- Two of these carry the rollers of a small etching conveyor, one at each end of the shafts.
- Datum: the first roller's axis; x along the travel, z up, in mm.
- Nine rollers at x = 0 to 360, pitch 45. Their bearings have necks 19.8 across, between cheeks 10.5 apart, and must lift out upward.
- At x = 90 and 315 a second roller floats 31.5 above the first and rises with the board, even if the rails stand slightly askew.
- PVC walls at x = 63.5 to 73.5 and 331.5 to 341.5 have openings from z = −63 to 67. The rail is slid in from the far end and welded.
- Guards end at x = −25 and begin at x = 381. Beyond the second wall a floor lies at z = −83; no gap over 6 may remain above it.
- Load: up to 60 N down on one bearing in a jam.
- Ferric chloride at 40 °C. 120 a year.

It must weld to PVC walls and live in etchant, so the rail is PVC. Sheet 10 mm thick leaves the bearings 0.5 mm of side play. One routing set-up cuts every slot, which keeps the pitch true.

The nine slots are 20 mm wide and open at the top, with round floors that set the axes' height. At the two double positions they widen to 20.3 mm above the lower bearing, so the upper one floats freely. Fingers 25 mm wide remain between slots. The last is only 10.5 mm wide, so it is cut off at z = 31.5.

Beyond the second wall a heel drops 14 mm, to 6 mm above the floor. It also stops the rail against that wall when it is slid in. Its inner corner is relieved for the 6 mm cutter, so that it seats square.

In a jam, 60 N on 19.8 × 10 mm is 0.3 MPa.

The part in OpenSCAD (millimetres):

```openscad
// Rail. It passes through both chamber walls until its heel meets the outlet wall. With the clip pulled off its shaft, a roller lifts out of its slot with its bearings.
// Drawn flat: x along the travel, the machine's heights (z in the names below) along y, the thickness upward from the sheet's face. The brief's datum, the first roller's axis, lies at x = 64.5, y = 503.

$fn = 96;

WALL = 10;
CORNER = 3;
FIT = 0.1;
PLAY = 0.5;  // of the upper bearings' necks in their slots
SLIT = 6;
CHAMBER_X0 = 128;
CHAMBER_L = 278;
CHAMBER_X1 = CHAMBER_X0 + CHAMBER_L;
MID_X = CHAMBER_X0 + CHAMBER_L / 2;
RINSE_Z = 420;
PITCH = 45;
ROLLER_Z = 503;
ROLLER_D = 31.5;
STATION = [for (k = [0:9]) MID_X + (k - 4.5) * PITCH];  // nine rollers and the motor
NIP_X = [STATION[2], STATION[7]];
CARRY_X = [for (k = [3, 4, 5, 6, 8]) STATION[k]];
TOP_ROLLER_Z = ROLLER_Z + ROLLER_D;
BOARD_Z = ROLLER_Z + ROLLER_D / 2;
RAIL_Z = 440;
RAIL_TOP = 570;
RAIL_X0 = 40;
RAIL_X1 = 445;
SLOT_W = 20;
RUN = 0.2;
NIP_SLOT_W = SLOT_W - RUN + PLAY;  // above the board's path, so that a top roller floats though the two rails stand a little askew
HEEL_Z = RINSE_Z + SLIT;
eps = 0.01;

function polar(r, angle) = [r * cos(angle), r * sin(angle)];

// A rectangle between four edges.
module span(u0, u1, v0, v1) {
    translate([u0, v0]) square([u1 - u0, v1 - v0]);
}

// A slot with a round bottom centred at z, open at the rail's top.
module slot(x, z, w) {
    translate([x, z]) circle(d = w);
    span(x - w / 2, x + w / 2, z, RAIL_TOP + eps);
}

linear_extrude(WALL)
difference() {
    union() {
        span(RAIL_X0, RAIL_X1, RAIL_Z, RAIL_TOP);
        span(CHAMBER_X1, RAIL_X1, HEEL_Z, RAIL_Z + eps);
    }
    // the narrow last finger is kept short
    span(CARRY_X[4], RAIL_X1 + eps, TOP_ROLLER_Z, RAIL_TOP + eps);
    translate([CHAMBER_X1, RAIL_Z] + polar(CORNER - FIT, 225)) circle(CORNER);
    for (x = STATION)
        if (x < RAIL_X1) slot(x, ROLLER_Z + RUN / 2, SLOT_W);
    for (x = NIP_X) slot(x, BOARD_Z, NIP_SLOT_W);
}
```
